An aircraft needs the left half of a fixed tail surface, from its centreline out to a fin post at 371 mm. It must give at least 0.065 m² and sit at 2.5° of incidence, which trims the cruise. It meets a mirrored right half, and an 8 mm carbon spar runs through both at 30% of the chord, 2.5 mm above the chord line. The post has a 4 mm peg at 42%. A faired strut, 100 mm in chord and 11.5% thick, comes down from the tail cone at 42°, swept back 20.5°. It ends 184 mm from the centreline and 14 mm above the surface's leading edge, with its own leading edge 5 mm further forward. The strut's 6 mm spar, at 30% of the strut's chord, runs on 15 mm into this piece. Air load is about 20 N up or down at 30 m/s. Three left halves are needed a year.

With the span fixed by the post, a constant chord of 200 mm gives 0.074 m². An 8% section leaves room for the 8 mm spar while keeping the surface thin.

For three a year I sinter it in PA12, span upright, so no mould is needed and the strut's foot can be part of it. The skin is 0.8 mm thick. Ribs stand at 100, 197 and 285 mm; the middle one lies under the foot, where the strut's load comes in. The foot carries on the strut's section and is bored for its spar.

Webs from skin to skin at root and tip are bonded to the main spar. The peg's hole at the tip fixes the angle. A 7 mm way through the ribs opens at the root, so the powder can be emptied before the halves are joined.

CAD program (CadQuery, mm):

```python
"""Left tailplane. x runs forward, y left from the centreline and z up; the surface's leading edge lies at x = -560, z = 132."""

import math
import cadquery as cq


class Panel:
    def __init__(self, y, x, z, chord, thick, camber, incidence):
        self.y, self.x, self.z, self.chord = y, x, z, chord
        self.thick, self.camber, self.incidence = thick, camber, incidence


FUSELAGE = [(-565, 33, 277, 347, 312), (-500, 47, 255, 363, 308), (-400, 70, 218, 386, 300), (-300, 92, 178, 406, 290), (-200, 112, 146, 423, 281),
            (-100, 127, 125, 437, 273), (0, 136, 113, 446, 266), (120, 139, 106, 449, 258), (250, 134, 104, 432, 243), (370, 120, 104, 393, 222),
            (450, 105, 105, 349, 204), (520, 88, 108, 302, 189), (580, 69, 113, 257, 176), (625, 52, 121, 220, 168)]
THRUST_Z = FUSELAGE[0][4]
PEG_D = 4
PEG_LENGTH = 6
PRINT_PLAY = 0.3
TAIL = Panel((0, 262), (-462, -560), (0, 0), (100, 100), 0.115, 0, 0)  # its span runs down and out from the thrust line to the tailplane
TAIL_DROOP = 42
TAIL_FOOT_Y = (248, 270)
TAILPLANE = Panel((0, 371), (-560, -560), (132, 132), (200, 200), 0.08, 0, 2.5)  # its incidence trims the cruise with the elevators at neutral
TAILPLANE_PEG_CHORD = 0.42
TRAILING_EDGE = 1.2  # blunt enough to print
TAIL_SKIN = 0.8
RIB = 1.4
END_RIB = 2
TAILPLANE_RIBS = (100, 197, 285)


def rod(d, a, b):
    return cq.Solid.makeCylinder(d / 2, (b - a).Length, a, b - a)


def between(panel, pair, y):
    return pair[0] + (pair[1] - pair[0]) * (y - panel.y[0]) / (panel.y[1] - panel.y[0])


def chord(panel, y):
    return between(panel, panel.chord, y)


def half_thick(panel, y, f):
    """Half the thickness of a NACA four-digit section at the part f of its chord."""
    return chord(panel, y) * 5 * panel.thick * (0.2969 * math.sqrt(f) - 0.126 * f - 0.3516 * f ** 2 + 0.2843 * f ** 3 - 0.1036 * f ** 4) + f * TRAILING_EDGE / 2


def spot(panel, y, f, side=0, wall=0):
    """The point at the part f of the chord: on the mean line (0), or one wall inside the upper (1) or lower (-1) skin."""
    c = chord(panel, y)
    mean = panel.camber * 4 * f * (1 - f) - f * math.tan(math.radians(panel.incidence))
    slope = abs(half_thick(panel, y, f + 0.005) - half_thick(panel, y, f)) / (0.005 * c)
    return cq.Vector(between(panel, panel.x, y) - f * c, y, between(panel, panel.z, y) + mean * c + side * (half_thick(panel, y, f) - wall * math.hypot(1, 1.3 * slope + 0.1)))


def foil(panel, y):
    """The section at y."""
    parts = [(k / 12) ** 2 for k in range(13)]
    upper, lower = ([spot(panel, y, f, side) for f in parts] for side in (1, -1))
    up = cq.Vector(0, 0, (upper[1] - lower[1]).Length / 2)
    curves = [cq.Edge.makeSpline(points, tangents=[up * side, (points[-1] - points[-2]) * 1.04], parameters=list(range(13)), scale=False)
              for points, side in ((upper, 1), (lower, -1))]
    return cq.Wire.assembleEdges([curves[0], cq.Edge.makeLine(upper[-1], lower[-1]), curves[1]])


def foil_room(panel, y, wall):
    """The hollow of the section at y."""
    front, rear = math.sqrt(3.5 / panel.chord[0]), math.sqrt(0.92)
    upper, lower = ([spot(panel, y, (front + (rear - front) * k / 8) ** 2, side, wall) for k in range(9)] for side in (1, -1))
    return cq.Wire.assembleEdges([cq.Edge.makeSpline(upper, parameters=list(range(9))), cq.Edge.makeLine(upper[-1], lower[-1]),
                                  cq.Edge.makeSpline(lower, parameters=list(range(9))), cq.Edge.makeLine(lower[0], upper[0])])


def blade(panel, y0, y1):
    """The surface between two stations, as a solid."""
    return cq.Solid.makeLoft([foil(panel, y0), foil(panel, y1)], True)


def bays(panel, y0, y1, ribs, keep, skin):
    """The hollows between the ribs of a surface, less what stands in them."""
    room = cq.Solid.makeLoft([foil_room(panel, y0 + END_RIB, skin), foil_room(panel, y1 - END_RIB, skin)], True)
    walls = cq.Workplane("XY").pushPoints([(0, y) for y in ribs]).box(4000, RIB, 1000)
    return cq.Workplane(obj=room.cut(*walls.vals(), *keep)).solids().filter(lambda s: s.Volume() > 1500)


def along_chord_line(panel, f, d, y0, y1):
    """A round way through the ribs, for the printer's powder."""
    return rod(d, spot(panel, y0, f), spot(panel, y1, f))


class Spar:
    def __init__(self, start, way, length, d):
        self.start, self.way, self.length, self.d = start, way, length, d


def spar_on(panel, f, y, length, d, shift=(0, 0, 0)):
    return Spar(spot(panel, y, f) + cq.Vector(shift), (spot(panel, y + 1, f) - spot(panel, y, f)).normalized(), length, d)


TAIL_SPAR = spar_on(TAIL, 0.3, 14, 265, 6)
TAILPLANE_SPAR = spar_on(TAILPLANE, 0.3, -380, 760, 8, (0, 0, 2.5))


def on_spar(spar, y):
    return spar.start + spar.way * ((y - spar.start.y) / spar.way.y)


def spar_bore(spar):
    return rod(spar.d + PRINT_PLAY, spar.start, spar.start + spar.way * (spar.length + 1))


def spar_post(spar, y0, y1):
    """A web from skin to skin that the spar is bonded into."""
    a, b, half = on_spar(spar, y0), on_spar(spar, y1), spar.d / 2 + 2.5
    corners = [(p.x + s * half, p.y) for p, s in ((a, -1), (a, 1), (b, 1), (b, -1))]
    return cq.Workplane("XY", origin=(0, 0, -500)).polyline(corners).close().extrude(1000).val()


def peg(panel, y, f, way, play=0, d=PEG_D):
    """A peg at the end of a panel, or with play the hole for it."""
    at = spot(panel, y, f)
    return rod(d + play, at - way * 2, at + way * (PEG_LENGTH + 4 * play))


def make_left_tailplane():
    """Half of the surface between the fin posts, with the foot that its strut stands on."""
    y0, y1 = TAILPLANE.y
    tail_place = cq.Location((0, 0, THRUST_Z), (1, 0, 0), -TAIL_DROOP)
    foot = blade(TAIL, *TAIL_FOOT_Y).moved(tail_place)
    posts = [spar_post(TAILPLANE_SPAR, y0, y0 + 10), spar_post(TAILPLANE_SPAR, y1 - 10, y1)]
    return (
        cq.Workplane(obj=blade(TAILPLANE, y0, y1))
        .union(cq.Workplane(obj=foot))
        .cut(bays(TAILPLANE, y0, y1, TAILPLANE_RIBS, [foot, *posts], TAIL_SKIN))
        .cut(cq.Workplane(obj=spar_bore(TAILPLANE_SPAR)))
        .cut(cq.Workplane(obj=spar_bore(TAIL_SPAR).moved(tail_place)))
        .cut(cq.Workplane(obj=peg(TAILPLANE, y1, TAILPLANE_PEG_CHORD, cq.Vector(0, -1, 0), PRINT_PLAY)))
        .cut(cq.Workplane(obj=along_chord_line(TAILPLANE, 0.6, 7, y0 - 1, y1 - 20)))
    )


result = make_left_tailplane()
```
